The shoulder of a robot arm needs a body that holds a drive module and carries the next link at right angles to it. Two are used in each robot, 200 a year, outdoors.

Datum: centre of the output end, with depths along the joint's axis.

- Drive module: enters from the output end. Its 160 mm flange seats at a depth of 31 mm, on twelve M6 screws on 146 mm. Behind the flange it is 134 mm across.
- Output seal: 162 mm across, 3 mm deep.
- Rear cap: at a depth of 177 mm, with a 143.9 mm spigot and four M3 screws on 151 mm. No water may pass these screws.
- Next link: a 138 mm spigot, 15 mm long, on a side axis at a depth of 94 mm. The joint between them lies 100 mm from the main axis. It has eight radial M5 screws and two opposite 8 mm dowels, under a cover band.
- Cables pass from the rear to the side opening.
- Peak torque 604 N m.

This is a hollow tee with thick rings only where something is screwed on. Milled from solid, most of the block would become chips, and 200 a year don't pay for a die. I cast it in A356 in sand round one core, and then turn the three openings.

A plain barrel 168 mm across with a 5 mm wall sees only about 3 MPa in shear at 604 N m. The wall is therefore set by sound casting, not by strength. A 14 mm ring behind the module's flange takes the M6 threads. Its 135 mm bore lets the module past.

The rear ring is 13 mm deep, so the cap's M3 holes can end blind and let no water in.

At the side port each dowel carries 604 / 0.147 = 4.1 kN. In a wall 9.5 mm thick that is 54 MPa. The dowel holes are 0.2 mm oversize, to be filled with retaining compound, so that parts drilled in different jigs still go together. A shallow rebate takes the band over the screws.

The model, in CadQuery:

```python
"""Large housing. Its output end lies at z = 25, with z pointing out of it and x toward the side port: a depth d in the brief is z = 25 - d."""

import math
import cadquery as cq

barrel, length, cap, port_at, port_out, wall, lap = 168, 177, 12, 94, 100, 5, 15
spigot, rear_bore, ring, cap_ring, cap_screw_l = 138, 144, 14, 13, 16
screw, dowel_d = 5, 8
flange_d, pcd, gear_screw, out_z = 160, 146, 6, 27
casing_d, casing_t = 134, 6
BAND_T = 1.5
PORT_PLAY, DOWEL_EASE = 0.1, 0.2  # round a spigot, for the sealant; round a dowel in the port's wall, for the retaining compound
PORT_SCREWS, PORT_DOWELS = (45, 75, 105, 135, 225, 255, 285, 315), (90, 270)  # under the band; the dowels carry the torque

mouth = out_z - 2  # the housing's end at the output
rear, port_z, port_d = mouth - length, mouth - port_at, barrel - 8
band_d = port_d - 2 * BAND_T
seal_d, cap_pcd = flange_d + 2, rear_bore + 7
PITCH = {3: 0.5, 4: 0.7, 5: 0.8, 6: 1, 8: 1.25, 10: 1.5}
CLEAR = {3: 3.4, 4: 4.5, 5: 5.5, 6: 6.6, 8: 9, 10: 11}
SUNK = {3: 6.72, 4: 8.96, 5: 11.2}  # heads of ISO 10642


def port_frame(depth=0):
    """On the face of a housing's port, z into it."""
    return cq.Workplane(cq.Plane((port_out - depth, 0, port_z), (0, 0, 1), (-1, 0, 0)))


def port_place(degrees):
    """About a port's face, 0.5 outside the seat of the band, z outward."""
    r = (band_d - 0.6) / 2 + 0.5
    y, z = math.sin(math.radians(degrees)), math.cos(math.radians(degrees))
    return cq.Workplane(cq.Plane((port_out - lap / 2, r * y, port_z + r * z), (1, 0, 0), (0, y, z)))


def port_cut():
    """What is machined at a port: the seat for the next link's spigot and the rebate for the band."""
    profile = cq.Workplane("XZ", origin=(port_out, 0, port_z))
    seat_r = (spigot + PORT_PLAY) / 2
    seat = (
        profile.polyline([(5, 0), (5, spigot / 2 + 1), (0, spigot / 2 + 1), (0, seat_r + 0.5),
                          (-0.5, seat_r), (-lap, seat_r), (-lap, 0)])
        .close()
        .revolve(360, (0, 0, 0), (1, 0, 0))
    )
    band_r = band_d / 2
    rebate = (
        cq.Workplane("XZ", origin=(port_out, 0, port_z))
        .polyline([(5, band_r - 0.3), (5, barrel / 2 + 10), (-lap, barrel / 2 + 10),
                   (-lap, band_r), (-0.3, band_r), (0, band_r - 0.3)])
        .close()
        .revolve(360, (0, 0, 0), (1, 0, 0))
    )
    return seat.union(rebate)


def housing_outside():
    """Barrel and port, blended."""
    port = port_frame(-20).circle(port_d / 2).extrude(port_out + 20)
    return (
        cq.Workplane(cq.Plane((0, 0, rear - 20), (-1, 0, 0), (0, 0, 1)))
        .circle(barrel / 2)
        .extrude(length + 40)
        .union(port)
        .edges("not(%LINE or %CIRCLE)")
        .fillet(wall + 1)
        .intersect(
            cq.Workplane(origin=(-barrel, 0, rear))
            .box(barrel + port_out, 2 * barrel, length, centered=(False, True, False))
        )
    )


def housing_room(past=1):
    """The cored inside: two rings carry the module and the cap, and the port opens into the barrel."""
    inner, neck, step = barrel / 2 - wall, (casing_d + 1) / 2, -casing_t - ring
    seat, shelf = (flange_d + 0.05) / 2, rear + cap_ring
    room = (
        cq.Workplane("XZ")
        .moveTo(0, mouth + past)
        .lineTo(seat, mouth + past)
        .lineTo(seat, -casing_t)
        .lineTo(neck, -casing_t)
        .lineTo(neck, step)
        .lineTo(inner - 3, step)
        .tangentArcPoint((inner, step - 3), relative=False)
        .lineTo(inner, shelf + 3)
        .tangentArcPoint((inner - 3, shelf), relative=False)
        .lineTo(rear_bore / 2, shelf)
        .lineTo(rear_bore / 2, rear - past)
        .lineTo(0, rear - past)
        .close()
        .revolve(360, (0, 0, 0), (0, 1, 0))
    )
    wide, floor = port_d - 2 * wall, lap + wall + 1
    low, high = shelf + 2, step - 2
    port = (
        port_frame(floor)
        .circle(wide / 2)
        .extrude(port_out - floor)
        .faces(">X")
        .edges()
        .fillet(3)
        .union(port_frame().circle((spigot - 10) / 2).extrude(floor + 5))
        .intersect(
            cq.Workplane(origin=(0, 0, low))
            .box(barrel, 2 * barrel, high - low, centered=(False, True, False))
        )
    )
    return room.union(port)


def make_housing():
    casting = housing_outside().cut(housing_room()).cut(port_cut())
    casting = casting.copyWorkplane(cq.Workplane(origin=(0, 0, mouth))).hole(seal_d, 3)
    casting = (
        casting.copyWorkplane(cq.Workplane(origin=(0, 0, -casing_t)))
        .polarArray(pcd / 2, 0, 360, 12)
        .hole(gear_screw, ring + 0.5)
    )

    # the core hole goes on under the thread
    thread = cap_screw_l + 1 - cap
    casting = (
        casting.copyWorkplane(cq.Workplane(cq.Plane((0, 0, rear), (1, 0, 0), (0, 0, -1))))
        .polarArray(cap_pcd / 2, 45, 360, 4)
        .cboreHole(3 - PITCH[3], 3, thread, thread + 2 * PITCH[3])
    )

    # A dowel is pressed into the spigot alone: its hole in the port is eased, so that pieces from different jigs go together.
    through = (band_d - spigot) / 2 + 1
    for a in PORT_SCREWS:
        casting = casting.copyWorkplane(port_place(a)).cskHole(CLEAR[screw], SUNK[screw] + 1, 90, through)
    for a in PORT_DOWELS:
        casting = casting.copyWorkplane(port_place(a)).hole(dowel_d + DOWEL_EASE, through)
    return casting


result = make_housing()
```
